Needed: the end piece for a pool cleaner's floor roller, 80,000 a year. The roller is a PVC tube of 63 mm outside and 2 mm wall that rolls freely on the pool floor.

Take the tube's end face as datum, outward positive. A fixed bracket begins at 2.5 mm and ends at 9 mm. It has an upright slot about 10.3 mm wide, in which the roller turns and floats up and down. A wall stands behind it at 9.8 mm. The roller should keep about 0.5 mm of end play at each side.

The tube holds 0.65 litre. Sealed, it would lift the machine, which weighs only 5 N in water, so it must fill and empty quickly. Lifted out full, a roller weighs about 8 N, half of it on each end. Pool water is the only lubricant.

Two jobs meet here: closing the tube's end mechanically while leaving it open to water, and giving the roller an axle.

I mould it in PVC, because it can then be cemented to the PVC tube without screws. The spigot goes 12 mm in and is 58.94 mm across in a 59 mm bore; beyond the first 3 mm it tapers slightly, so it starts easily and leaves room for cement. A flange 1.4 mm thick at the rim covers the cut end of the tube.

The stub is 10 mm in diameter and ends at 8.3 mm, clear of the wall even when the end play is used up. The disc's face at 2 mm leaves the 0.5 mm to the bracket. Since 4 N is little for such a stub, it is hollowed to a wall of about 2 mm, like the spigot, which avoids sinks on the running face.

Six 6 mm holes in the disc let the water through.

The part in OpenSCAD (millimetres):

```openscad
// Roller plug.

$fn = 96;

ROLLER_D = 63;
ROLLER_WALL = 2;
ROLLER_LENGTH = 236;
STUB_D = 10;
BRACKET_Y = 127;

r = ROLLER_D / 2;
seat = ROLLER_D / 2 - ROLLER_WALL - 0.03;
stub = STUB_D / 2;
tip = BRACKET_Y - ROLLER_LENGTH / 2 - 0.7;
eps = 0.01;

// r, z corners of a round piece.
module half_section(corners) {
    polygon(corners);
}

module plug() {
    difference() {
        rotate_extrude()
            half_section([
                [0, tip], [stub - 0.6, tip], [stub - 0.06, tip - 0.6], [stub, 2],
                [r - 3, 2], [r - 2.9, 1.4], [r, 1.4], [r, 0],
                [seat, 0], [seat, -2.8], [seat - 0.1, -11], [seat - 0.6, -12],
                [seat - 2, -12], [seat - 2.2, 0],
                [stub - 2.1, 0], [stub - 2.2, tip - 2], [0, tip - 2]
            ]);

        // the roller floods through these
        for (i = [0:5])
            rotate([0, 0, 30 + i * 60])
                translate([r - 8, 0, -eps])
                    cylinder(r = 3, h = 2 + 2 * eps);
    }
}

plug();
```
